Under a junction box in oil mist, four thin closing plates cover three round windows, and this seal lies between them and the box. From the middle of the box on the line of the windows, these are 38, 34 and 55 mm across at x = −60, 0 and 50; the plates cover x = ±90, y = ±30. Twelve insert heads, 9 across and 1 high, set the gap: at x = ±85, y = ±5 and ±25, and at x = −35 and −25, y = ±25. The plates over the two right-hand windows are 1.5 mm steel with 110 mm between screws, so the seal must not push them open. One per box, 200 boxes a year.

Solid rubber would bow plates this thin, so the seal is closed-cell NBR foam, which resists oil and needs only about 25 kPa for a quarter squeeze. At 1.5 mm thick it is pressed to the 1 mm gap, 33%.

The outline is the plates' own 180 × 60, with 10 mm square notches for the insert heads. At least 2 mm of foam stays round the outer sides of the windows, even where a notch would cut into it.

The middle and right windows share one opening. Foam between them would seal nothing, since the same plates cover both, and it would load the plates at mid-span. Between those window centres only a band along each long edge remains, 5 mm wide and 2.5 mm beside the largest window.

It is cut by laser from self-adhesive sheet, so it stays in place on the box while the plates are off.

CAD program (OpenSCAD, mm):

```openscad
// Gland gasket. Foam round the windows, inside the rivet nuts; only a band runs along the long plates' span, so they stay flat.

$fn = 96;

LID_R = 1;
PANEL_FOAM = 1.5;
FOAM_INSET = 0.5;
FOAM_NOTCH = 10;
FOAM_BAND = 5;  // along each long edge, beside the opening that two windows share
GLAND_HALF = 30;
GLAND_EDGE = 5;
GLAND_END = 90;
GLAND_JOINT = -30;
CONDUITS = [-60, 0, 50];  // x, for G3/4, G1/2 and 38.1 mm conduit connectors
WINDOWS = [38, 34, 55];  // in the bottom: lock nuts of 32, 27 and 46 across flats turn in them and pass through
GLAND_BAND = 2;  // least width of foam round a window

// The three screws of the half plate that reaches from the joint to x = end.
function gland_screws(end) =
    let (inward = end < GLAND_JOINT ? GLAND_EDGE : -GLAND_EDGE,
         outer = GLAND_HALF - GLAND_EDGE)
    [[end + inward, GLAND_EDGE], [end + inward, outer], [GLAND_JOINT - inward, outer]];

GLAND_SCREWS = [
    for (end = [-GLAND_END, GLAND_END], p = gland_screws(end), side = [-1, 1])
        [p[0], side * p[1]]
];

middle = CONDUITS[1];
right = CONDUITS[2];
eps = 0.01;

// Rounds the outer corners, then the inner ones.
module fillet_corners(r) {
    offset(r = -r) offset(delta = r)
        offset(r = r) offset(delta = -r)
            children();
}

module outline() {
    fillet_corners(FOAM_INSET)
        difference() {
            square([2 * GLAND_END, 2 * GLAND_HALF], center = true);
            for (p = GLAND_SCREWS) {
                translate(p)
                    square(FOAM_NOTCH, center = true);
                // runs out past the sheet's edge, so no skin is left there
                if (abs(p[0]) > GLAND_END - FOAM_NOTCH)
                    translate([p[0] + sign(p[0]) * eps, p[1]])
                        square([FOAM_NOTCH, FOAM_NOTCH], center = true);
                if (abs(p[1]) > GLAND_HALF - FOAM_NOTCH)
                    translate([p[0], p[1] + sign(p[1]) * eps])
                        square([FOAM_NOTCH, FOAM_NOTCH], center = true);
            }
        }
}

module seal() {
    linear_extrude(height = PANEL_FOAM, center = true)
        difference() {
            union() {
                outline();
                for (i = [0 : len(CONDUITS) - 1])
                    translate([CONDUITS[i], 0])
                        circle(r = WINDOWS[i] / 2 + GLAND_BAND);
            }
            for (i = [0 : len(CONDUITS) - 1])
                translate([CONDUITS[i], 0])
                    circle(r = WINDOWS[i] / 2);
            translate([(middle + right) / 2, 0])
                offset(r = LID_R)
                    square([right - middle - 2 * LID_R, 2 * (GLAND_HALF - FOAM_BAND - LID_R)], center = true);
        }
}

seal();
```
